On the back of a survey aircraft, two large hatches meet at a narrow bridge over the power board. This piece spans the bridge, holds both hatches shut and carries the telemetry antenna.

Datum: the middle of the bridge, at the piece's underside; mm.

- Support: four standoffs with M3 threads, at 72 across and 40 along the aircraft.
- Lid: the distribution hatch, a foam cover for the bridge, 103 across and 62 along, lies on the piece. Its four magnets hold on the heads of the standoffs' steel screws.
- Well in the fuselage: 104 across, 62 along.
- Each hatch has a sprung bolt, 7 wide, on the centre line. Its tip reaches to 27.5 from the middle and its top lies 0.2 below the datum. A 25 degree wedge under the nose must strike the piece's edge, so that the hatch can be pressed shut.
- Antenna: a bulkhead socket with a 6.35 thread in the middle; the whip is 201 tall and weighs 20 g.
- Air pulls on each bolt with up to 10 N.
- 1,500 a year.

Everything here lies in one plane, so a flat plate does it: PC sheet, 1.5 mm thick, cut on a router. PC is tough enough for an edge that the bolts strike at every closing, and it doesn't screen the antenna.

The plate is 102 x 60 mm, 1 mm clear of the well all round. Its edge lies 30 mm from the middle, so each bolt reaches 2.5 mm under it.

Four 3.4 mm holes take the standoffs' screws, and a 6.5 mm hole the antenna's socket. Two windows of 24 x 26 save about 2 g and leave strips 17 mm wide along the edges that hold the bolts. With 10 N on each bolt, the section through the antenna's hole sees 10 N x 36 mm over 20 mm³, or 18 MPa, less than a third of what PC stands.

The middle stays whole between the windows, where the antenna stands and the bolts pull.

CAD program (CadQuery, mm):

```python
"""Hatch frame. It carries the distribution hatch and the telemetry antenna, and keeps both hatch bolts."""

import cadquery as cq

SHEET = 1.5
CLEAR_3 = 3.4
BRIDGE = (340, 402)
BRIDGE_HALF = 52
STACK_HOLES = (72, 40)

windows = (
    cq.Workplane("XY")
    .pushPoints([(-33, 0), (33, 0)])
    .rect(24, 26)
    .extrude(SHEET)
    .edges("|Z")
    .fillet(3)
)

result = (
    cq.Workplane("XY")
    .rect(2 * BRIDGE_HALF - 2, BRIDGE[1] - BRIDGE[0] - 2)
    .extrude(SHEET)
    .edges("|Z")
    .fillet(6)
    .cut(windows)
    .faces(">Z")
    .workplane(origin=(0, 0, SHEET))
    .rarray(*STACK_HOLES, 2, 2)
    .hole(CLEAR_3)
    .faces(">Z")
    .workplane(origin=(0, 0, SHEET))
    .hole(2 * 3.25)
)
```
